- Job: one of three seats that hold a track frame off the side of a tracked robot's welded hull.
- Datum: outer face of the hull's side wall, 4 mm aluminium sheet. The hole in it is cut to suit.
- The track frame's inner face lies 47 mm out. A sleeve there has a nose 14.96 mm in diameter and 5 mm long, which must locate in the seat.
- An M10 screw comes through the sleeve and reaches 22 mm past the frame's face.
- A motor lies directly behind the wall, so nothing may stand inside it.
- Worst load: 1,200 N upward in the track's middle, 79 mm from the wall, all on this seat.
- The hull distorts when welded; all seats must end up in line.
- Outdoors, wet and muddy. 120 a year.

The load bends the seat at the wall with 1,200 × 79 = 95 N m, exactly where welding softens the metal. A 25 mm bar of 6061 sees 62 MPa there. A 20 mm bar would see 121 MPa, too much beside a weld.

I saw the bar to 53 mm: 51 mm for the finished stub, and 2 mm to face off its outer end after welding. It fills the 4 mm wall and ends flush inside, clear of the motor. The outer end gets a 15 mm bore, 6 mm deep, for the sleeve's nose, then an M10 thread down to 26.5 mm. The screw engages about 14 mm of it, enough for aluminium. The tapping drill stops 31 mm deep, so the last 16 mm before the wall stay solid.

Facing, reaming and tapping wait until the hull is welded. Done earlier, the seats would move with it.

The part in build123d (millimetres):

```python
"""Frame stub, as finished. Z points outward from the hull's middle; the side wall's outer face is at z = 103."""

from build123d import *

PITCH = {3: 0.5, 4: 0.7, 5: 0.8, 6: 1, 8: 1.25, 10: 1.5}
CORE = {3: 2.5, 4: 3.3, 5: 4.2, 6: 5, 8: 6.8, 10: 8.5}
HULL_HALF = 103
WALL = 4
INSIDE = HULL_HALF - WALL
CROSSMEMBER_D = 25
PILOT_D = 15
PILOT_L = 5
TRACK_Y = 182
FRAME_IN = 29
FRAME_T = 3
FRAME_OUT = FRAME_IN + FRAME_T
CUT = Mode.SUBTRACT
STANDING, HANGING = (Align.CENTER, Align.CENTER, Align.MIN), (Align.CENTER, Align.CENTER, Align.MAX)


def rod(d, z0, z1, at=(0, 0), mode=Mode.ADD):
    with Locations((*at, z0)):
        Cylinder(d / 2, z1 - z0, align=STANDING, mode=mode)


def holes(places, d, depth):
    with Locations(*places):
        Cylinder(d / 2, depth, align=HANGING, mode=CUT)


def drilled(places, d, depth):
    """Blind holes that end in the drill's point."""
    holes(places, d, depth)
    with Locations(*[p * Pos(0, 0, -depth) for p in places]):
        Cone(0, d / 2, 0.3 * d, align=HANGING, mode=CUT)


def tapped(places, m, depth):
    """Blind threads, drilled three pitches deeper."""
    holes(places, m, depth)
    holes(places, CORE[m], depth + 3 * PITCH[m])


CROSSMEMBER_HALF = TRACK_Y - FRAME_OUT


def frame_seats(ends):
    """Faced, reamed and tapped after welding."""
    drilled(ends, PILOT_D - 0.5, PILOT_L + 1)
    holes(ends, PILOT_D, PILOT_L + 1)
    tapped(ends, 10, 26.5)


with BuildPart() as stub:
    rod(CROSSMEMBER_D, INSIDE, CROSSMEMBER_HALF)
    frame_seats([Pos(0, 0, CROSSMEMBER_HALF)])

result = stub.part
```
